- Lower body of a vibrating cat toy; holds everything inside. Sizes in mm; floor z 0, nose y 0, centreline x 0.
- Motor 6x10: axis z 7.8, y 8–18. Its weight sweeps radius 2.9 at y 4.6–7.3 and shakes with 0.64 N.
- Switch 8.5x3.7x3.5: y 21.2, underside z 5.7. Lever 2x1.5 points 3 down, slides 2 across.
- Cell 11.6x5.4, on edge: centre y 31.1, z 8.35, loaded from below.
- Two contacts 5.6x6.9x0.15, 6.3 over barbs: backs x ±3.6, y 31.1, feet z 6.2.
- Three 0.5 wires join motor, switch and contacts, over the walls between them.
- Door: below z 5.6, behind y 25.1; tongue 4 wide to y 24.4, z 4.65–5.6.
- M1.6 heat-set insert, knurled, 3 long, for a 2.6 hole: y 39.8, up from z 5.6.
- ABS shell: seam z 9.7; head 14 wide, y 1.2–13.3; pegs 1.0 at x ±5.2, y 8; tail post 2.4 to z 8.9 above the insert.
- Rubber skin over the shell: below the seam, its hem reaches 0.5 in from the head's edge, and to 0.05 from the body behind the head.
- Rubber legs fold inward from x ±4.9 (y 14), ±5.6 (y 22).
- Dry; 300,000 yearly.

The shell is ABS, so this is clear ABS too: the seam can be cemented. Injection moulding suits 300,000 a year, and every pocket opens up or down, so the mould needs no slides.

The belly lies at z 3.4 with a 1.1 mm floor, which leaves 0.4 mm under the swinging weight. Two saddles, 0.05 mm larger in radius than the can, leave room for cement. A front stop and the trough's end wall keep the motor from creeping.

Behind the head, the body is at most 11 mm wide. Its walls lean in toward the belly, so that the legs can fold. A channel across the belly lets a fingernail reach the lever, whose tip stays 2.7 mm above the floor.

The contacts are pressed into grooves 5.9 mm wide, in which their barbs bite 0.22 mm a side. A thin deck at the seam closes the head from below and takes the pegs in 1.25 mm holes. One hole at the tail takes both the insert and the shell's post.

CAD program (CadQuery, mm):

```python
"""Housing."""

import math
import cadquery as cq

BACK = dict(rear=43.9, half_width=7.7)
HEAD = dict(base=9.7, front=1.2, widest=8.0, rear=13.3, half_width=7.0, fullness=(1.75, 2.0))
SEAM_Z = HEAD["base"]  # the shell sits on the housing here
WALL = 1.1
LAND = 0.55  # width of the cemented seam, and of the skin's hem under the head
DRAFT, RIB_DRAFT = 1.0, 0.5
PLAY = 0.05  # round the motor for cement, and over each contact's thickness in its groove
FIT, ROOM = 0.1, 0.2  # a side round a bought part, and where the sizes of two mouldings add up
LEAD_IN, LEAD_IN_ANGLE = 0.3, 35
MOTOR_D = 6.0
MOTOR_L = 10.0
SWITCH_L, SWITCH_W, SWITCH_H = 8.5, 3.7, 3.5
LEVER_L = 2.0
LEVER_W = 1.5
SWITCH_TRAVEL = 2.0
CELL_D = 11.6
CELL_H = 5.4
NUT_D = 2.6
BELLY_Z = 3.4
FLOOR_Z = BELLY_Z + WALL
HULL = [  # y, half width at the seam, lean of the wall, radius of the bilge
    (3.1, 4.4, DRAFT, 3.6),
    (14.5, 4.5, DRAFT, 3.6),
    (17.0, 5.0, 9, 3.4),
    (19.4, 5.5, 4, 2.4),
    (23.0, 5.5, 4, 2.4),
    (26.0, 5.35, 11, 2.0),
    (35.8, 4.8, 6, 1.6),
    (42.6, 2.5, 3, 1.3),
]
CHIN_R, TAIL_R = 1.5, 0.9
MOTOR_Y, MOTOR_Z = 8.0, 7.8  # front face of the can, and its axis
SADDLE_YS = (9.4, 15.8)
SADDLE_DROP = 0.8
MOTOR_STOP_W, MOTOR_STOP_T, MOTOR_STOP_H = 2.0, 0.4, 0.6
WIRE_WAY_W = 4.4
SWITCH_Y, SWITCH_Z, WINDOW_PLAY, CHANNEL_DRAFT = 21.2, 5.7, 0.5, 10
SWITCH_TOP_Z = SWITCH_Z + SWITCH_H
CELL_Y = 31.1
BAY_HALF_W = CELL_H / 2 + 0.15
BAY_R = CELL_D / 2 + FIT
DOOR_Y = 25.1
DOOR_Z = 5.6
LEDGE_Z = DOOR_Z + 0.6  # the contacts stand on this level
TONGUE_W, TONGUE_REACH, TONGUE_PLAY = 4.0, 0.7, 0.15
SCREW_Y = 39.8
PEG_X = 5.2
PEG_Y = 8.0
PEG_HOLE_D = 1.25
CONTACT_T = 0.15
CONTACT_W = 5.6
CONTACT_X = 3.6  # its back lies on the wall here
BARB_H = 0.35
BARB_BITE = 0.22
GROOVE_LIP = 0.6


def oval_point(angle, a, b, fullness):
    """A point on a superellipse with half axes a and b."""
    c, s = math.cos(math.radians(angle)), math.sin(math.radians(angle))
    reach = (abs(c) ** fullness + abs(s) ** fullness) ** (-1 / fullness)
    return a * c * reach, b * s * reach


def head_plan(inset):
    """Points on the foot of the head. They start at the rear."""
    front, rear = HEAD["front"] + inset, HEAD["rear"] - inset
    widest, half_width = HEAD["widest"], HEAD["half_width"] - inset
    points = []
    for angle in range(0, 360, 15):
        behind = not 90 < angle < 270
        length = rear - widest if behind else widest - front
        along, across = oval_point(angle, length, half_width, HEAD["fullness"][behind])
        points.append((across, widest + along))
    return points


def flared(width, length, y, z, height, draft, radius=0):
    """A block on a rectangle at (0, y, z), which widens by the draft toward its other end."""
    spread = abs(height) * math.tan(math.radians(draft))
    foot = cq.Sketch().rect(width, length)
    mouth = cq.Sketch().rect(width + 2 * spread, length + 2 * spread)
    if radius:
        foot = foot.vertices().fillet(radius)
        mouth = mouth.vertices().fillet(radius + spread)
    return (
        cq.Workplane("XY", origin=(0, y, z))
        .placeSketch(foot, mouth.moved(cq.Location(cq.Vector(0, 0, height))))
        .loft(ruled=True)
    )


def hull_section(y, half, lean, radius, wall, rake, top):
    """A U across the housing, which narrows from the seam down. rake drafts an end wall."""
    bottom = BELLY_Z + wall

    def corner(side, z):
        drop = SEAM_Z - z
        return cq.Vector(
            side * (half - wall - drop * math.tan(math.radians(lean))),
            y + rake * drop * math.tan(math.radians(DRAFT)),
            z,
        )

    corners = [corner(1, top), corner(1, bottom), corner(-1, bottom), corner(-1, top)]
    face = cq.Face.makeFromWires(cq.Wire.makePolygon(corners, close=True))
    bilges = sorted(face.Vertices(), key=lambda v: v.Z)[:2]
    return face.fillet2D(radius - wall, bilges).outerWire()


def hull_loft(rows, wall, top):
    """The housing's shape through those rows, less a wall, up to the level top."""
    rakes = [1] + [0] * (len(rows) - 2) + [-1]
    sections = [hull_section(*row, wall, rake, top) for row, rake in zip(rows, rakes)]
    return cq.Workplane(obj=cq.Solid.makeLoft(sections, True))


def hull_body():
    """Housing and door together, as one solid block."""
    return (
        hull_loft(HULL, 0, SEAM_Z)
        .faces("<Y").edges("not >Z").fillet(CHIN_R)
        .faces(">Y").edges("not >Z").fillet(TAIL_R)
    )


def housing_outside():
    """The hull with the deck that closes the head from below, less the switch's channel and the door's place."""
    plan = head_plan(LAND)
    deck = (
        cq.Workplane("XY", origin=(0, 0, SEAM_Z))
        .spline(plan, periodic=True, parameters=list(range(len(plan) + 1)), makeWire=True)
        .extrude(-WALL)
    )
    # a fingernail reaches the lever along this channel
    channel = flared(
        2 * BACK["half_width"], SWITCH_W - 2 * ROOM, SWITCH_Y, SWITCH_Z - WALL, -SWITCH_Z, CHANNEL_DRAFT
    )
    door = cq.Workplane("XY", origin=(0, DOOR_Y, 0)).box(
        2 * BACK["half_width"], BACK["rear"], DOOR_Z, centered=(True, False, False)
    )
    # lead-in for the nut
    nut_lead_in = cq.Solid.makeCone(
        NUT_D / 2 + ROOM, NUT_D / 2 - ROOM, 2 * LEAD_IN, cq.Vector(0, SCREW_Y, DOOR_Z), cq.Vector(0, 0, 1)
    )
    return hull_body().union(deck).cut(channel).cut(door).cut(cq.Workplane(obj=nut_lead_in))


def motor_trough():
    """The front room, with the motor's saddles and its front stop."""
    (nose_y, *nose), waist, (_, *shoulder) = HULL[:3]
    end = (MOTOR_Y + MOTOR_L + ROOM, *shoulder)

    saddle_z, saddle_h = MOTOR_Z - SADDLE_DROP, MOTOR_Z - BELLY_Z
    saddles = flared(
        MOTOR_STOP_W,
        SADDLE_YS[0] - MOTOR_Y + MOTOR_STOP_T,
        (MOTOR_Y - MOTOR_STOP_T + SADDLE_YS[0]) / 2,
        saddle_z,
        -saddle_h,
        RIB_DRAFT,
    )
    for y in SADDLE_YS:
        saddles = saddles.union(flared(2 * BACK["half_width"], WALL, y, saddle_z, -saddle_h, RIB_DRAFT))
    across_motor = cq.Plane(origin=(0, MOTOR_Y, MOTOR_Z), xDir=(1, 0, 0), normal=(0, 1, 0))
    saddles = saddles.cut(cq.Workplane(across_motor).circle(MOTOR_D / 2 + PLAY).extrude(MOTOR_L))
    saddles = saddles.cut(cq.Workplane(across_motor).circle(MOTOR_D / 2 - MOTOR_STOP_H).extrude(-2 * MOTOR_STOP_T))

    return (
        hull_loft([(nose_y + WALL, *nose), waist, end], WALL, SEAM_Z + 1)
        .faces("<Y").edges("not >Z").fillet(CHIN_R - WALL)
        .cut(saddles)
    )


def contact_grooves(groove, height):
    """Dovetail grooves for the contacts."""
    mouth, heel = CONTACT_X - CONTACT_T - PLAY - GROOVE_LIP, CONTACT_X - CONTACT_T - PLAY

    def outline(spread):
        shift = spread * (math.sqrt(2) - 1)  # the lips slope at 45 degrees
        y = groove + spread
        half = [(mouth - shift, y - GROOVE_LIP), (heel - shift, y), (CONTACT_X + spread, y)]
        half += [(x, -y) for x, y in reversed(half)]
        return list(reversed(half + [(-x, y) for x, y in reversed(half)]))

    return (
        cq.Workplane("XY", origin=(0, CELL_Y, LEDGE_Z))
        .polyline(outline(0)).close()
        .workplane(offset=height)
        .polyline(outline(height * math.tan(math.radians(RIB_DRAFT)))).close()
        .loft(ruled=True)
    )


def housing_room():
    """All pockets and openings of the housing."""
    above = SEAM_Z + 1
    groove = CONTACT_W / 2 + BARB_H - BARB_BITE
    cored_from, cored_to = SWITCH_Y + SWITCH_W / 2 + FIT + WALL + ROOM, CELL_Y - groove - WALL
    switch_l, switch_w = SWITCH_L + 2 * FIT, SWITCH_W + 2 * FIT

    room = motor_trough()

    # switch pocket
    room = room.union(flared(switch_l, switch_w, SWITCH_Y, SWITCH_Z, above - SWITCH_Z, RIB_DRAFT, FIT))
    # window for its lever
    room = room.union(
        flared(
            LEVER_L + SWITCH_TRAVEL + 2 * WINDOW_PLAY,
            LEVER_W + 2 * WINDOW_PLAY,
            SWITCH_Y,
            SWITCH_Z - WALL - LEAD_IN,
            2 * WALL,
            DRAFT,
            LEAD_IN,
        )
    )
    # way for the wires, through both of its bulkheads
    room = room.union(
        flared(WIRE_WAY_W, SWITCH_W + 3 * WALL, SWITCH_Y, SWITCH_TOP_Z, above - SWITCH_TOP_Z, DRAFT)
    )

    # bay for an IEC LR44, open below
    room = room.union(
        flared(2 * BAY_HALF_W, 2 * BAY_R, CELL_Y, DOOR_Z - LEAD_IN, above - DOOR_Z + LEAD_IN, RIB_DRAFT, LEAD_IN)
    )
    # notch for the door's tongue
    room = room.union(
        flared(
            TONGUE_W + 2 * TONGUE_PLAY,
            2 * (TONGUE_REACH + TONGUE_PLAY),
            DOOR_Y,
            FLOOR_Z,
            above - FLOOR_Z,
            RIB_DRAFT,
        )
    )
    # cored out beside the cell
    room = room.union(
        flared(
            2 * CONTACT_X,
            cored_to - cored_from,
            (cored_from + cored_to) / 2,
            LEDGE_Z,
            above - LEDGE_Z,
            RIB_DRAFT,
            WALL / 2,
        )
    )
    room = room.union(contact_grooves(groove, above - LEDGE_Z))

    # hole for the M1.6 heat-set nut, and for the shell's tail post above it
    room = room.union(
        cq.Workplane("XY", origin=(0, SCREW_Y, above)).circle(NUT_D / 2).extrude(-(above - DOOR_Z + LEAD_IN))
    )

    # holes for the shell's pegs
    room = room.union(
        cq.Workplane("XY", origin=(0, 0, above))
        .pushPoints([(PEG_X, PEG_Y), (-PEG_X, PEG_Y)])
        .circle(PEG_HOLE_D / 2)
        .extrude(-(above - SEAM_Z + WALL + LEAD_IN))
    )

    # lead-ins
    room = room.union(flared(switch_l, switch_w, SWITCH_Y, SEAM_Z - LEAD_IN, 2 * LEAD_IN, LEAD_IN_ANGLE))
    post_lead_in = cq.Solid.makeCone(
        NUT_D / 2,
        NUT_D / 2 + 2 * LEAD_IN * math.tan(math.radians(LEAD_IN_ANGLE)),
        2 * LEAD_IN,
        cq.Vector(0, SCREW_Y, SEAM_Z - LEAD_IN),
        cq.Vector(0, 0, 1),
    )
    return room.union(cq.Workplane(obj=post_lead_in))


result = housing_outside().cut(housing_room())
```
